Lower body of a small indoor robot, closed by a lid. Datum: centre of the underside; x lengthwise, y across, z up, in mm.
- Four gearmotors (37 diameter, 56 long) bolt inside the sides at y ±66.5. Axles: x ±79.5, z 14.3; boss 12; M3 threads at x ±7.75, z +20.4 and −6.4 from each axle.
- Tyres begin at y ±76.8.
- Lid: underside z 43, falling 45° from x ±93.4 to lips at x ±106, which narrow to y ±66.1 below z 21.4. M3 threads: lips y 0, ±60, z 16.5; side tabs (y ±66.2) x 0, z 35.
- Controller threads, M3, both sides (x, z): (42, 26), (30, 8.5), (54, 8.5).
- Side −y (x, z): switch 6, flat 5.5 (19, 24.5); jack 8, flat 7.2 (7, 23); grommet 4.5 (−2.5, 23.5). Both flats face +x.
- Floor posts, 4.2 shanks (x, y): (−27.25, ±22.75), (55.25, ±22.75), (−55.5, −49.5), (−55.5, 2), (−38.5, −17.5), (−38.5, 18.5).
- Load: 185 N upward on one side's two wheels, at y ±103.5; at worst all on one.
- 200 a year.

At 200 a year a press die doesn't pay, so the tub is one 1.5 mm sheet of 5052-H32, laser-cut and folded with six bends. Every hole is cut in the flat.

One side's wheels give 185 N × 36 mm = 6.7 N m, which the floor carries along a 186 mm bend: 6,700 / (186 × 1.5²/6) = 96 MPa on average, against a yield of about 190 MPa. All on one wheel needs a test. Reliefs 2 mm wide run well into the floor at the bend's ends, to spread that load.

Each end rises in a 10 mm bevel at 45°, then in a flange to z 21, just outside the lid's lips. The flanges stop 0.4 mm short of the walls. Lid screws get 4 mm holes, because the bends scatter. Motor bosses get 12.3 mm. The switch and jack holes are D-shaped, so neither turns when its nut is tightened.

The model, in build123d:

```python
"""Tub. Origin: the middle of the underside."""

import math
from build123d import *

WHEELBASE = 159
TYRE_D = 101.6
AXLE_Z = TYRE_D / 2
SHEET = 1.5
BEND_R = 1.5
GAP = 0.3  # between the cover and the tub's flanges and walls, which spring in as the screws are tightened
SEAM = 0.4  # at the tub's open corners; under a knock the walls close it and lean on the end flanges
CUT_PLAY = 0.3  # of whatever passes through a laser-cut hole
CORNER_R = 1  # of the sheets' free corners
BODY_W = 136
FLOOR_Z, DECK_Z = 36.5, 81
DECK_L = 188
BEVEL = 12  # of the deck, at 45 degrees
CHIN = 10  # the tub's bevel, at 45 degrees
FLANGE_Z = 57.5  # top edge of the tub's end flanges
END_SCREW_Z, END_SCREW_Y = 53, (-60, 0, 60)
TAB_SCREW_Z = 71.5
RELIEF_W, RELIEF_PAST = 2, 1
WALL_BEND_L, FLOOR_RELIEF_L = 186, 14  # long reliefs spread the wheels' load in the floor
M3_CLEAR = 3.4
CLINCH_HOLE = 4.2
COVER_HOLE = 4  # for M3, wide enough for the scatter of the bends
SIDE_Y = BODY_W / 2
WALL_Y = SIDE_Y - SHEET
LIP_X = DECK_L / 2 + BEVEL
NOSE_X = LIP_X + GAP + SHEET
END_W = 2 * (WALL_Y - SEAM)
OUTER_R = BEND_R + SHEET
SHAFT_OFFSET = 7
BOSS_D = 12
MOTOR_PCD = 31
MOTOR_HOLES = [(MOTOR_PCD / 2 * math.cos(math.radians(a)), SHAFT_OFFSET + MOTOR_PCD / 2 * math.sin(math.radians(a))) for a in (60, 120, 240, 300)]
LAMP_X = -2.5
LAMP_Z = 60
JACK_X, JACK_Z, JACK_D = 7, 59.5, 8
SWITCH_X, SWITCH_Z, SWITCH_D = 19, 61, 6
JACK_FLAT, SWITCH_FLAT = 7.2, 5.5  # over the bushings' flats, which D-shaped holes keep from turning
GROMMET_HOLE = 4.5
BOARD_X, BOARD_Z = 42, 59
BOARD_HOLES = [(0, 3.5), (-12, -14), (12, -14)]
CELL_D, CELLS, PACK_W, PACK_GAP = 14.5, 5, 43.5, 2
PACK_X, PACK_Y = 14, (PACK_W + PACK_GAP) / 2
PACK_L = CELLS * CELL_D
FOOT_L = 9
FOOT_PLAY = 0.5
STRAP_SCREW_X = PACK_L / 2 + FOOT_PLAY + FOOT_L / 2
POWER_X, POWER_Y = -47, -12
POWER_HOLES = [(-37.5, 8.5), (-5.5, -8.5), (14, 8.5), (30.5, -8.5)]
UP = (Align.CENTER, Align.CENTER, Align.MIN)


def bent_section(plane, outside, side):
    """The section of a folded sheet, from the corners of its outer face."""
    with BuildSketch(plane) as section:
        with BuildLine():
            FilletPolyline(*outside, radius=OUTER_R)
            offset(amount=SHEET, side=side)
        make_face()
    return section.sketch


def both_ends(half):
    return [(-a, b) for a, b in reversed(half)] + list(half)


def wall_outline():
    """Corners of a side wall above its bend, as (x, height over the tub's underside)."""
    foot, top = OUTER_R + RELIEF_PAST, DECK_Z - SHEET - FLOOR_Z
    under = LIP_X - SHEET - SEAM
    shoulder = DECK_L / 2 - SHEET * math.tan(math.pi / 8) - SEAM
    return both_ends([(shoulder, top), (under, top - (under - shoulder)), (under, FLANGE_Z - FLOOR_Z), (NOSE_X, FLANGE_Z - FLOOR_Z), (NOSE_X, CHIN),
                      (NOSE_X - CHIN + foot, foot), (WALL_BEND_L / 2, foot), (WALL_BEND_L / 2, OUTER_R)])


def wall_holes(side):
    """Round holes of a side wall, as (x, height over the tub's underside, diameter)."""
    holes = [(0, TAB_SCREW_Z, COVER_HOLE)]
    for x in (-WHEELBASE / 2, WHEELBASE / 2):
        holes += [(x, AXLE_Z, BOSS_D + CUT_PLAY)] + [(x + u, AXLE_Z + v, M3_CLEAR) for u, v in MOTOR_HOLES]
    holes += [(BOARD_X + u, BOARD_Z + v, M3_CLEAR) for u, v in BOARD_HOLES]
    if side < 0:
        holes += [(LAMP_X, LAMP_Z, GROMMET_HOLE)]
    return [(x, z - FLOOR_Z, d) for x, z, d in holes]


def keyed_holes():
    """D-shaped holes of the wall at -y, as (x, height over the tub's underside, diameter, size over the flat)."""
    return [(x, z - FLOOR_Z, d + CUT_PLAY, flat + CUT_PLAY) for x, z, d, flat in ((JACK_X, JACK_Z, JACK_D, JACK_FLAT), (SWITCH_X, SWITCH_Z, SWITCH_D, SWITCH_FLAT))]


def floor_holes():
    """Places of the standoffs: those of the battery straps, then those of the power board."""
    return [(PACK_X + end * STRAP_SCREW_X, side * PACK_Y) for side in (-1, 1) for end in (-1, 1)], [(POWER_X - v, POWER_Y + u) for u, v in POWER_HOLES]


def d_shape(d, flat):
    """A circle with a flat toward +x."""
    with BuildSketch() as shape:
        Circle(d / 2)
        with Locations((flat - d / 2, 0)):
            Rectangle(d, d, align=(Align.MIN, Align.CENTER), mode=Mode.SUBTRACT)
    return shape.sketch


def free_corners(part, z):
    """The edges through the sheet's thickness at one height."""
    return part.edges().filter_by(Plane.XY).filter_by_position(Axis.Z, z - 0.01, z + 0.01).filter_by(lambda edge: abs(edge.length - SHEET) < 0.01)


lengthwise = bent_section(Plane.XZ, both_ends([(NOSE_X - CHIN, 0), (NOSE_X, CHIN), (NOSE_X, FLANGE_Z - FLOOR_Z)]), Side.LEFT)
crosswise = bent_section(Plane.YZ, both_ends([(SIDE_Y, 0), (SIDE_Y, OUTER_R + RELIEF_PAST)]), Side.LEFT)
keyed = [Pos(x, z) * d_shape(d, flat) for x, z, d, flat in keyed_holes()]
with BuildPart() as tub:
    extrude(lengthwise, amount=END_W / 2, both=True)
    # the floor ends where the walls' bends begin, with a relief at each end of these
    with BuildSketch():
        with Locations((0, SIDE_Y), (0, -SIDE_Y)):
            Rectangle(WALL_BEND_L, 2 * OUTER_R)
        with GridLocations(WALL_BEND_L + RELIEF_W, BODY_W, 2, 2):
            SlotCenterToCenter(2 * FLOOR_RELIEF_L, RELIEF_W, rotation=90)
    extrude(amount=SHEET, mode=Mode.SUBTRACT)
    extrude(crosswise, amount=WALL_BEND_L / 2, both=True)
    for side in (-1, 1):
        with BuildSketch(Plane.XZ.offset(-side * WALL_Y)):
            Polygon(*wall_outline(), align=None)
            for x, z, d in wall_holes(side):
                with Locations((x, z)):
                    Circle(d / 2, mode=Mode.SUBTRACT)
            if side < 0:
                add(keyed, mode=Mode.SUBTRACT)
        extrude(amount=SHEET, dir=(0, side, 0))
    fillet([edge for edge in free_corners(tub, FLANGE_Z - FLOOR_Z) if abs(edge.center().X) > LIP_X], CORNER_R)
    with BuildSketch(Plane.YZ):
        with Locations(*[(y, END_SCREW_Z - FLOOR_Z) for y in END_SCREW_Y]):
            Circle(COVER_HOLE / 2)
    extrude(amount=NOSE_X, both=True, mode=Mode.SUBTRACT)
    with Locations(*[place for group in floor_holes() for place in group]):
        Cylinder(CLINCH_HOLE / 2, SHEET, align=UP, mode=Mode.SUBTRACT)

result = tub.part
```
